Background: a child turns a toy robot arm by a small crank wheel, and also pushes and pulls that wheel to raise the arm. This part is what the fingers hold.

Requirements:
- It stands on the wheel's flat top, 15 mm from the wheel's axis. The wheel is 41 mm across, but a 2.5 mm radius round its top edge leaves a flat only 35.8 mm across. The handle stays within the wheel.
- The wheel offers two pegs, 2.8 mm thick and 2.5 mm high, at 4.1 mm to either side of the handle's centre along the direction of turning. Between them is a hole through a web 2.6 mm thick, narrowing upward from 2.8 to 2.7 mm and open from below for a 2.6 × 8 tapping screw.
- It doesn't turn on the wheel.
- Sideways push of 30 N.
- No more than 20 mm high.
- 50,000 a year.

Two fingers have to push this both ways and round, so it is an oblong post, 14.4 × 8.4 mm at the foot and 16 mm high. It is injection moulded in ABS. The long side lies along the line of the pegs and gives the fingers a flat for push and pull when the handle stands in front of the wheel's axis or behind it. To turn the wheel, they push on the round ends.

The screw comes up through the web and has 5.4 mm left for the handle. It cuts its own thread in a 2.1 mm pilot. The two pegs enter 3 mm holes and stop the post from turning about the screw.

On the outside, the foot hangs up to 1.6 mm over the wheel's rounded edge, with a gap of up to 0.6 mm under it. It still bears on the flat all round the screw and both pegs. Pushed outward with 30 N at its top, the post tips on the flat's edge, 2.9 mm from the screw, and pulls the screw with 30 × 16 / 2.9 = 166 N. At half of ABS's shear strength, 12 MPa, the 3.3 mm of full thread behind the screw's point holds π × 2.6 × 3.3 × 12 = 320 N.

Those holes run 13 mm deep, far beyond the pegs. They core the post, and leave about 1.6 mm between pilot and holes and at the ends. The long sides stay 2.7 mm thick beside the holes and 3.2 mm beside the pilot, so they can still sink slightly, which harms only their looks. All three open downward, so the mould needs no slides.

The top edge has a 2 mm radius, and a shallow hollow across it seats a fingertip.

The model, in OpenSCAD:

```openscad
// Crank handle.

$fn = 96;

// degrees: walls; holes, ribs and bosses
DRAFT = 1;
SLIGHT = 0.6;
PILOT_D = 2;
HANDLE_H = 16;
HANDLE_PEGS = [-4.1, 4.1];

eps = 0.01;

// The outline around the circles [x, y, r] at z = 0, extruded to h with draft, the far edge rounded.
module prism(belt, h, edge, draft = DRAFT) {
    steps = 24;
    hull()
        for (c = belt) {
            middle = c[2] - (h - edge) * tan(draft) - edge / cos(draft);
            translate([c[0], c[1], 0])
                rotate_extrude()
                    polygon(concat(
                        [[0, 0], [c[2], 0]],
                        [for (i = [0:steps])
                            let (a = draft + (90 - draft) * i / steps)
                            [middle + edge * cos(a), h - edge + edge * sin(a)]],
                        [[0, h]]
                    ));
        }
}

// A round hole from the underside, d across at z = 0.
module post(at, d, h, draft = SLIGHT) {
    translate([at[0], at[1], -eps])
        cylinder(h = h + eps, r1 = d / 2 + eps * tan(draft), r2 = d / 2 - h * tan(draft));
}

module pilot(at, h) {
    post(at, PILOT_D + 0.08, h);
}

difference() {
    prism([[-3, 0, 4.2], [3, 0, 4.2]], HANDLE_H, edge = 2);

    translate([0, 0, HANDLE_H + 4])
        rotate([90, 0, 0])
            cylinder(h = 12, d = 10.4, center = true);

    pilot([0, 0], HANDLE_H - 4);
    for (x = HANDLE_PEGS)
        post([x, 0], 3, HANDLE_H - 3);
}
```
